This is the handle of a quarter-turn valve, pushed sideways with 65 N at 80 mm. Origin: the stem's axis, at the stem's shoulders. X runs along the pipe towards the hand when open; the pipe's axis is at Z -32.

- Stem: 9.6 mm round with flats 5.35 mm apart, parallel to X and 2.8 mm high. An M8 nut, 14 mm across flats, clamps from above.
- Gland below: 19.6 mm over its corners, top at Z -0.4.
- Stops, behind the stem, reaching 14.5 mm from its axis. Open: a face at Y 0.5, top at Z -3.5. Shut, after 90° clockwise: a face that then lies where Y 5 was, touching 12 mm from the axis, top at Z -5.4.

Gloved fingers need 20 mm above a hexagon 36 mm over its corners, which ends at X 32.5. A grip about 1 mm thick will be moulded on, so the mould must be able to locate the lever. Stay within X 100 and Z 20. Boiler rooms are damp. 200,000 a year.

One strip of S355MC, a forming grade that takes the 2.5 mm inside bends, 17 × 3 mm, does it all: pierced, trimmed and bent in a progressive die, then zinc plated. A 45° crank lifts the arm by 12.5 mm, which leaves about 25 mm above the hexagon once the grip is on. The arm ends at X 92.

The eye is 9.8 mm by 5.4 mm between flats, shaved to size, so the play on the stem's flats is only 0.05 mm.

At the rear a tab bends down, 12 to 15 mm from the axis. Its finger is 4.5 mm wide: one edge at Y 0.5 stops it open, the other at Y 5 stops it shut. Above Z -4.4 the tab widens, since there it passes over the shut stop.

The stop load, 5.2 N m / 12 mm = 430 N, twists the 8 mm wide root of the tab. With 3 mm strip the notch there yields slightly at full load; 2 mm would more than double the stress.

A 6 mm hole at X 78 locates the lever in the mould.

The model, in CadQuery:

```python
"""Lever."""

from math import radians, tan
import cadquery as cq

LEVER_T = 3
LEVER_W, LEVER_Z, LEVER_REACH, LEVER_END_R = 17, 32, 92, 5
CRANK_X, CRANK_RISE, CRANK_ANGLE, BEND_R, KNEE_R = 12, 12.5, 45, 2.5, 4
HEEL_X, CORNER_R = -9.3, 1.5
ROLL_R = 0.3  # of its upper edge: as much as punching and tumbling leave
TAB_X, TAB_Z, TAB_STEP_Z, TAB_STEP_RISE = -15, 22.5, 27.6, 0.8
TAB_OPEN_Y, TAB_SHUT_Y = 0.5, 5  # the tab's two stop edges
EYE_D, EYE_AF = 9.8, 5.4  # shaved to size
PILOT_D = 6
PILOT_X = 78


def rise(run, angle):
    return run * tan(radians(angle))


KNEE_X = CRANK_X + rise(CRANK_RISE, 90 - CRANK_ANGLE)

# The origin is on the stem's axis, on the lever's underside.
half, top, step, end = LEVER_W / 2, CRANK_RISE + LEVER_T, TAB_STEP_Z - LEVER_Z, TAB_Z - LEVER_Z
shift = rise(LEVER_T, CRANK_ANGLE / 2)  # of the underside's bends along the lever

# side view: tab, hub, crank and arm
lever = (
    cq.Workplane("XZ", origin=(0, half, 0))
    .polyline([
        (TAB_X, end), (TAB_X, LEVER_T), (CRANK_X, LEVER_T), (KNEE_X, top), (LEVER_REACH, top),
        (LEVER_REACH, CRANK_RISE), (KNEE_X + shift, CRANK_RISE), (CRANK_X + shift, 0),
        (TAB_X + LEVER_T, 0), (TAB_X + LEVER_T, end),
    ])
    .close()
    .extrude(LEVER_W)
)
for x, z, radius in (
    (TAB_X, LEVER_T, BEND_R + LEVER_T),
    (TAB_X + LEVER_T, 0, BEND_R),
    (CRANK_X, LEVER_T, BEND_R),
    (CRANK_X + shift, 0, BEND_R + LEVER_T),
    (KNEE_X, top, KNEE_R + LEVER_T),
    (KNEE_X + shift, CRANK_RISE, KNEE_R),
):
    lever = lever.edges("|Y").edges(cq.selectors.NearestToPointSelector((x, 0, z))).fillet(radius)

plan = (
    cq.Workplane("XY", origin=(0, 0, end))
    .polyline([
        (TAB_X, TAB_OPEN_Y), (HEEL_X, TAB_OPEN_Y), (HEEL_X, -half), (LEVER_REACH, -half),
        (LEVER_REACH, half), (TAB_X, half),
    ])
    .close()
    .moveTo(PILOT_X, 0)
    .circle(PILOT_D / 2)
    .extrude(top - end)
    .edges("|Z").edges(">>X[1]").fillet(CORNER_R)
    .edges("|Z").edges(">X").fillet(LEVER_END_R)
)
lever = lever.intersect(plan)

# the tab steps down to a finger
waste = (
    cq.Workplane("YZ", origin=(TAB_X, 0, 0))
    .polyline([
        (TAB_OPEN_Y, -BEND_R), (TAB_OPEN_Y, end), (TAB_SHUT_Y, end), (TAB_SHUT_Y, step),
        (half, step + TAB_STEP_RISE), (half, 0), (LEVER_W, 0), (LEVER_W, 2 * end), (0, 2 * end),
    ])
    .close()
    .extrude(-2 * TAB_X)
    .edges("|X")
    .filter(lambda e: end - 0.1 < e.Center().z < step + TAB_STEP_RISE + 0.1)
    .fillet(CORNER_R)
)
lever = lever.cut(waste)

lever = lever.edges(">Z").edges("|X").fillet(ROLL_R)  # the upper edge, all round

# flat-sided eye
eye = (
    cq.Workplane("XY")
    .circle(EYE_D / 2)
    .extrude(LEVER_T)
    .intersect(cq.Workplane("XY").rect(LEVER_W, EYE_AF).extrude(LEVER_T))
)
result = lever.cut(eye)
```
